- Holds the outer ring of a 25 x 52 x 15 ball bearing in its aluminium hub, against a thrust of 280 N that comes and goes as the motor reverses.
- Datum: the exposed face of the outer ring. The ring's face runs from 43.4 to 52 mm diameter; seals and inner ring lie inside that and must stay free. A 31 mm shaft passes through.
- The hub's face lies 0.05 to 0.33 mm behind the datum, with four M4 threads on a 63 mm circle at 90° spacing.
- Room: a 76 mm recess, and a brake body 6 mm in front of the datum. Screw heads must fit in this too.
- Dry, up to about 100 °C. Yearly need: 3,000.

The ring stands proud of the hub, so a flat plate screwed to the hub always lands on the bearing first and clamps it. Nothing needs to be stepped or fitted. I laser-cut it from C45 and zinc plate it.

- The bore is 44 mm. It covers nearly all of the ring's face but leaves the seals and inner ring free.
- The outside is 74 mm, 1 mm clear of the recess all round, with 3.2 mm of metal outside the screw holes.
- Thickness is 3 mm. With M4 button heads of 2.2 mm that makes 5.2, so 0.8 mm remains to the brake.
- Four 4.5 mm holes on the 63 mm circle share the thrust at 70 N each. They lie 5.5 mm outside the ring's edge, a short lever for the plate.

CAD program (FreeCAD, mm):

```python
"""Bearing retainer."""

from math import cos, radians, sin
import FreeCAD as App
import Part
from FreeCAD import Vector

CLEAR = {3: 3.4, 4: 4.5, 5: 5.5, 8: 9}
RETAINER_D, RETAINER_BORE, RETAINER_T, RETAINER_PCD = 74, 44, 3, 63


def polar(radius, angle):
    return radius * cos(radians(angle)), radius * sin(radians(angle))


RETAINER_ANGLES = (45, 135, 225, 315)
RETAINER_HOLES = [polar(RETAINER_PCD / 2, a) for a in RETAINER_ANGLES]

retainer = Part.makeCylinder(RETAINER_D / 2, RETAINER_T)
bore = Part.makeCylinder(RETAINER_BORE / 2, RETAINER_T)
holes = [Part.makeCylinder(CLEAR[4] / 2, RETAINER_T, Vector(x, y, 0)) for x, y in RETAINER_HOLES]

result = retainer.cut([bore] + holes)
Part.show(result)
```
